- Job: top of a palletizing robot's free-standing base. It carries the robot's pedestal and a sheet-metal cabinet.
- Datum: centre line x = 0, cabinet front y = 0.
- Walls welded beneath, outer faces: stem x ±380 from y −14 to 1,360; cross-beam x ±775 from y 1,360 to 1,610. Cross ribs at y 742 and 915.
- Pedestal: eight M10 screws round (0, 825), at x ±150 and 0, y ±145 and 0, without the centre. They reach 10 mm below its sole.
- Cabinet: M6 screws at x ±203, y 52, 373, 694, 723, 905, 935 and 1,080.
- Front feet at (±250, 36): their M16 lock nuts are turned from above with a socket.
- Sensor cables rise at (100, 1,050) through a grommet for a Ø30 hole.
- Load: 1,150 N m of tipping moment at the pedestal.
- Dry hall; 300 a year.

The deck has to join the pedestal, the cabinet and all the walls in one flat piece, so I cut it as a single T from 10 mm S235 plate. A seam between stem and beam would need flattening after welding. The plate weighs about 112 kg, which is useful low down in a base that isn't anchored.

The thickness follows from the pedestal screws. Tipping about the sole's edge, 165 mm from its centre, the farthest screw takes 1,150,000 × 310 / (3 × 310² + 2 × 165²) = 1,040 N. Ten millimetres of M10 thread holds that easily, so no nuts are needed under the deck.

The fourteen M6 holes are tapped through as well. All threads are drilled in a jig. Two Ø50 holes over the front feet let a socket reach the lock nuts, and a Ø30 hole takes the cable grommet. Laser cutting makes the outline without tooling. The outer corners are rounded by 2 mm, and black powder protects the steel. Left square, the cut edges can cut a hand, so those of the outline and of the two Ø50 holes are ground off by 0.3 mm, above and below, before the powder goes on.

The part in CadQuery (millimetres):

```python
"""Deck."""

import cadquery as cq

DECK_T = 10
EDGE_BREAK = 0.3  # ground off the cut edges that a hand meets
PLATE_T = 8
STEM_W, STEM_FRONT = 760, -14
BEAM_L, BEAM_FRONT, BEAM_REAR = 1550, 1360, 1610
BRACKET = 84
FRONT_FOOT_X = 250
FOOT_ACCESS = 50
BASE_CABLE_HOLE = 30
BASE_CABLE_X = 100
DECK_CABLE_Y = 1050
J1_Y = 825
SOLE_BOLTS = (150, 145)
SILL_SCREW_X = 203
FRONT_SILL_Y, MIDDLE_SILL_Y, REAR_SILL_Y = (52, 373, 694), (723, 905), (935, 1080)

FRONT_FEET = [(side * FRONT_FOOT_X, STEM_FRONT + PLATE_T + BRACKET / 2) for side in (-1, 1)]

sill_screws = [(side * SILL_SCREW_X, y) for side in (-1, 1) for y in FRONT_SILL_Y + MIDDLE_SILL_Y + REAR_SILL_Y]
sole_bolts = [(i * SOLE_BOLTS[0], J1_Y + j * SOLE_BOLTS[1]) for i in (-1, 0, 1) for j in (-1, 0, 1) if i or j]

deck = (
    cq.Workplane("XY")
    .polyline([
        (STEM_W / 2, STEM_FRONT),
        (STEM_W / 2, BEAM_FRONT),
        (BEAM_L / 2, BEAM_FRONT),
        (BEAM_L / 2, BEAM_REAR),
        (-BEAM_L / 2, BEAM_REAR),
        (-BEAM_L / 2, BEAM_FRONT),
        (-STEM_W / 2, BEAM_FRONT),
        (-STEM_W / 2, STEM_FRONT),
    ])
    .close()
    .extrude(DECK_T)
    .edges("|Z").edges("<Y or <X or >X").fillet(2)
    .faces(">Z").workplane(origin=(0, 0, DECK_T))
    .pushPoints(FRONT_FEET).hole(FOOT_ACCESS)
)

# outline and access holes only: the other holes come after
deck = deck.faces("<Z or >Z").edges().chamfer(EDGE_BREAK)

deck = (
    deck.faces(">Z").workplane(origin=(0, 0, DECK_T))
    .pushPoints([(BASE_CABLE_X, DECK_CABLE_Y)]).hole(BASE_CABLE_HOLE)
    .pushPoints(sill_screws).hole(6)  # tapped
    .pushPoints(sole_bolts).hole(10)  # tapped
)

result = deck
```
